- Cabin wall cover beside each end seat of a bus, below the side window. All four corners have the same geometry, two of them mirrored; 800 a year.
- Datum: y from the bus's mid-length, z above the road.
- Door or bay pillar ends at y = 695. Floor surface: z = 383.
- The seat's box has its front at y = 1079 and its top at z = 717, and the edge between them is rounded 5 mm. From about (1560, 717) it climbs to (1614, 820).
- A cross beam begins at y = 1617.
- The window's inner edge: level at z = 901 up to y = 1150, then rising at 18.2°.
- Behind it, a steel rail follows just under the window's edge and can hold fastening tape.
- It must pull off without tools, and put out its own flame.

Two corners mirror the other two, so a flat piece pays at once: turned over, it fits the opposite side, and one drawing serves all four places. I have it cut on a router from 3 mm flame-retardant ABS; a laser would melt the edges and drive poisonous, corrosive fumes out of this plastic. No moulding tool is needed.

The outline is drawn from its neighbours with small gaps, so that it drops in and lifts out. It stands on the floor at z = 383, starts 2 mm from the pillar and stops 1 mm before the seat's box. There it steps up to 719, 2 mm above the box, then runs back and climbs with it to y = 1609, which leaves 8 mm to the cross beam. The inner corner of the step is rounded 5 mm, because a sharp one would start a crack when the sheet is pulled off.

Along the top it follows the window, level at 901 and then rising at 18.2° to about 1,052. The rail lies right behind that edge, so hook-and-loop tape there holds the sheet and lets it come away by hand.

The model, in CadQuery:

```python
"""Side lining, drawn flat: x is the distance from the bus's mid-length, y the height above the road, and z = 0 the middle of the sheet."""

import math
import cadquery as cq

AXLE_Y = 1875
LAND_W = 25
WAIST_Z = 876
GLASS_END, WAIST_Y, WAIST_END_Z = 2160, 1150, 1208
RAIL = (60, 120, 4)
PILLAR = (40, 60, 3)
SHEET_T = 2
FRAME_Z = 245
UPPER_Z = 700
DECK_Z = 930
FLOOR_Z = FRAME_Z + RAIL[1]
BEAM_Z = DECK_Z - RAIL[1]
PILLAR_Y = 665
BEAM_Y = 228
DECK_Y = AXLE_Y - BEAM_Y - RAIL[0] / 2
SEAT_BAR = (50, 15)
SEAT_Z = UPPER_Z + SEAT_BAR[1] + SHEET_T
FLOOR_T = 18
FLOOR_Y = 1078
LINING_T = 3
SEAT_BACK_Y = 1545
TABLE_Z = WAIST_Z + LAND_W
CORNER_R = 5


SLOPE = math.degrees(math.atan2(WAIST_END_Z - WAIST_Z, GLASS_END - WAIST_Y))
BAY_OUT = PILLAR_Y + PILLAR[1] / 2


def sill(y):
    return y, TABLE_Z + (y - WAIST_Y) * math.tan(math.radians(SLOPE))


low = FLOOR_Z + FLOOR_T

result = (
    cq.Workplane("XY")
    .moveTo(BAY_OUT + 2, low)
    .lineTo(FLOOR_Y, low)
    .lineTo(FLOOR_Y, SEAT_Z + 2 - CORNER_R)
    .tangentArcPoint((FLOOR_Y + CORNER_R, SEAT_Z + 2), relative=False)
    .lineTo(SEAT_BACK_Y, SEAT_Z + 2)
    .lineTo(DECK_Y - 8, BEAM_Z + 20)
    .lineTo(*sill(DECK_Y - 8))
    .lineTo(*sill(WAIST_Y))
    .lineTo(BAY_OUT + 2, TABLE_Z)
    .close()
    .extrude(LINING_T / 2, both=True)
)
```
